- Holds a stepper motor in line with a ball screw, and encloses the brake and coupling between them.
- Datum: top face of the bearing plate below, on the screw axis; z up.
- Bearing plate: round boss 48.96 mm across, 2.4 mm high; M3 threads at 14 mm to front and rear, 24.5 mm to each side.
- Brake: 48 mm across, from z = 4.5 to 18.5. Its lead leaves to the left at z = 8.5; its release lever, 8 mm wide, leaves to the rear at z = 11.5 and tilts 8°.
- Coupling: 17 mm across, z = 19 to 37. Its upper set screws, at z = 33.5, face left and rear and must be reached with a key.
- Motor: NEMA 23, face at z = 40, pilot 38.1 × 1.6 mm, four M5 screws on a 47.14 mm square.
- Outline: within the motor's 57 mm square.
- Load: a 0.7 kg motor, 1.3 N·m.
- 10 a year.

Alignment matters more than strength here. I mill the block from 6061-T6. The lower bore and the motor's pilot are finished in one set-up, so motor and screw share an axis.

From below, a 49 mm bore 36 mm deep fits over the boss and clears the brake. Above it 4 mm of metal remains, bored to 38.1 mm for the motor's pilot. The outside is a 57 mm square with chamfered edges, flush with the motor.

Four M3 screws go down through the block from counterbores 8 mm deep, under the motor. The motor's M5 threads are 11 mm deep in the corners. Below them, 10 mm holes bored 25 mm up from the underside take out weight.

Two notches in the lower edge let out the brake's lead (5 × 11 mm) and its lever (10 × 16 mm). Two 5 mm holes at z = 33.5 admit the key, so the coupling can be tightened with the motor already bolted on.

CAD program (FreeCAD, mm):

```python
"""Motor block."""

import math
import FreeCAD as App
import Part
from FreeCAD import Vector

SIDES = (-1, 1)  # right, left
LEAD_IN = 0.4
BODY_LENGTH = 175
FRAME = 57
FRAME_CHAMFER = 3
MOTOR_HOLES = 47.14
MOTOR_PILOT = 38.1
KEY_HOLE = 5
BEARING_PLATE, MOTOR_BLOCK = 11, 40
BLOCK_SCREWS = [(x, side * 24.5) for x in (-14, 14) for side in SIDES]
BRAKE_ROOM, BRAKE_LEAD, LEVER_NOTCH = (49, 36), (5, 11), (10, 16)  # in the motor block: the bore round the brake, the notches for its lead and its lever
BLOCK_POCKETS, BLOCK_POCKET = [(a * 22, b * 22) for a in SIDES for b in SIDES], (10, 25)
COUPLING_LENGTH = 18
COUPLING_HUB = 7
COUPLING_Z = 205
THREAD_DEPTH = {"mount": 9, "end": 11, "case": 7.5, "motor": 11, "nut": 7.5, "plate": 8}
BLOCK_SINK = 8
PITCH = {3: 0.5, 4: 0.7, 5: 0.8, 6: 1}
CLEARANCE = {3: 3.4, 4: 4.5, 5: 5.5}
COUNTERBORE = {3: 6, 4: 7.5}
MOTOR_SCREWS = [(a * MOTOR_HOLES / 2, b * MOTOR_HOLES / 2) for a in SIDES for b in SIDES]
BLOCK_Z = BODY_LENGTH + BEARING_PLATE
SET_SCREW_LEVELS = (COUPLING_HUB / 2, COUPLING_LENGTH - COUPLING_HUB / 2)
KEY_HOLE_Z = COUPLING_Z + SET_SCREW_LEVELS[1] - BLOCK_Z


def outward(side, x, y, z):
    """On the right (-1) or left (1) side, with z pointing out of the block."""
    return App.Placement(Vector(x, side * y, z), App.Rotation(Vector(1, 0, 0), Vector(0, 0, -side), Vector(0, side, 0), "ZXY"))


def backward(x, y, z):
    return App.Placement(Vector(x, y, z), App.Rotation(Vector(0, 1, 0), Vector(0, 0, -1), Vector(-1, 0, 0), "ZXY"))


def upward(x, y, z):
    return App.Placement(Vector(x, y, z), App.Rotation())


def downward(x, y, z):
    return App.Placement(Vector(x, y, z), App.Rotation(Vector(1, 0, 0), 180))


def holes(places, diameter, depth, start=1):
    """Holes that go down from each place."""
    hole = Part.makeCylinder(diameter / 2, depth + start, Vector(0, 0, -depth))
    return [hole.transformed(place.toMatrix()) for place in places]


def turned(profile):
    """A solid about z from a closed half section (radius, z)."""
    points = [Vector(radius, 0, z) for radius, z in profile]
    face = Part.Face(Part.makePolygon(points + points[:1]))
    return face.revolve(Vector(0, 0, 0), Vector(0, 0, 1), 360)


def tapped(places, size, depth):
    """Blind tapped holes: the thread, and the tap drill two pitches deeper with its point."""
    core, floor = (size - PITCH[size]) / 2, depth + 2 * PITCH[size]
    hole = turned([(0, 0), (size / 2, 0), (size / 2, -depth), (core, -depth), (core, -floor), (0, -floor - core * math.tan(math.radians(20)))])
    return [hole.transformed(place.toMatrix()) for place in places]


def bores(places, diameter, depth):
    """Bores that go down from each place, with a lead-in."""
    radius = diameter / 2
    bore = turned([(0, 0), (radius + LEAD_IN, 0), (radius, -LEAD_IN), (radius, -depth), (0, -depth)])
    return [bore.transformed(place.toMatrix()) for place in places]


def block_outline():
    half, cut = FRAME / 2, FRAME_CHAMFER
    return [Vector(a * x, a * y, 0) for a in SIDES for x, y in ((half, cut - half), (half, half - cut), (half - cut, half), (cut - half, half))]


KEY_HOLES = [outward(1, 0, FRAME / 2, KEY_HOLE_Z), backward(-FRAME / 2, 0, KEY_HOLE_Z)]

corners = block_outline()
block = Part.Face(Part.makePolygon(corners + corners[:1])).extrude(Vector(0, 0, MOTOR_BLOCK))
block = block.cut(bores([upward(0, 0, MOTOR_BLOCK)], MOTOR_PILOT, MOTOR_BLOCK) + bores([downward(0, 0, 0)], *BRAKE_ROOM)).removeSplitter()

screws = [upward(x, y, MOTOR_BLOCK) for x, y in BLOCK_SCREWS]
block = block.cut(holes(screws, CLEARANCE[3], MOTOR_BLOCK + 1) + holes(screws, COUNTERBORE[3], BLOCK_SINK)).removeSplitter()
block = block.cut(tapped([upward(x, y, MOTOR_BLOCK) for x, y in MOTOR_SCREWS], 5, THREAD_DEPTH["motor"])).removeSplitter()
block = block.cut(holes(KEY_HOLES, KEY_HOLE, 12) + holes([downward(x, y, 0) for x, y in BLOCK_POCKETS], *BLOCK_POCKET)).removeSplitter()

block = block.cut(Part.makeBox(BRAKE_LEAD[0], FRAME, BRAKE_LEAD[1], Vector(-BRAKE_LEAD[0] / 2, 0, 0))).removeSplitter()
block = block.cut(Part.makeBox(FRAME, *LEVER_NOTCH, Vector(-FRAME, -LEVER_NOTCH[0] / 2, 0))).removeSplitter()

result = block
Part.show(result)
```
